Chips and air leave a travelling duct sideways through a round opening of 296 mm in a flat, upright face 400 mm square, and this pipe leads them on to a bought steel bend with welding ends of 300 mm outside and 2 mm wall. The pipe's axis starts at the centre of the face and leaves it level, 30 degrees off square; the bend should begin 300 to 400 mm out along that axis, with room to weld all round. The bend weighs 9.5 kg and a hanging hose adds about 6 kg some 750 mm out along the axis; one is needed for each of 30 machines a year.

Both joints are welds, and one partner is already a steel pipe of 300 x 2 mm. So this is the same tube in S235, which gives the bend a flush butt joint inside and out.

The turn of 30 degrees needs no bending: one end is sawn square and the other mitred at 30 degrees. The mitre widens the tube's footprint to 300 / cos 30° = 346 mm, which leaves 27 mm of the 400 mm face on each side for the weld.

Along the axis the pipe measures 370 mm. Its short side is then 370 - 150 tan 30° = 283 mm, enough to reach round both seams with a torch.

Strength doesn't decide the wall. Bend and hose bring roughly 100 Nm to the root, and a thin tube of this diameter carries that at under 1 N/mm².

The part in build123d (millimetres):

```python
"""Branch pipe."""

from build123d import *

LEFT = (-1, 0, 0)
PIPE_D = 300
PIPE_L = 370
PIPE_TURN = 30
LOW = (Align.CENTER, Align.CENTER, Align.MIN)
CUT = Mode.SUBTRACT


def facing(point, way, along=None):
    """A place at that point whose z is the given way."""
    return Location(Plane(origin=point, x_dir=along, z_dir=way))


def pegs(points, way, d, length, mode=Mode.ADD):
    with Locations(*[facing(p, way) for p in points]):
        Cylinder(d / 2, length, align=LOW, mode=mode)


with BuildPart() as p:
    for d, mode in ((PIPE_D, Mode.ADD), (PIPE_D - 4, CUT)):
        pegs([(PIPE_L, 0, 0)], LEFT, d, PIPE_L + PIPE_D, mode)
    split(bisect_by=Plane.YZ.rotated((0, 0, -PIPE_TURN)))

result = p.part
```
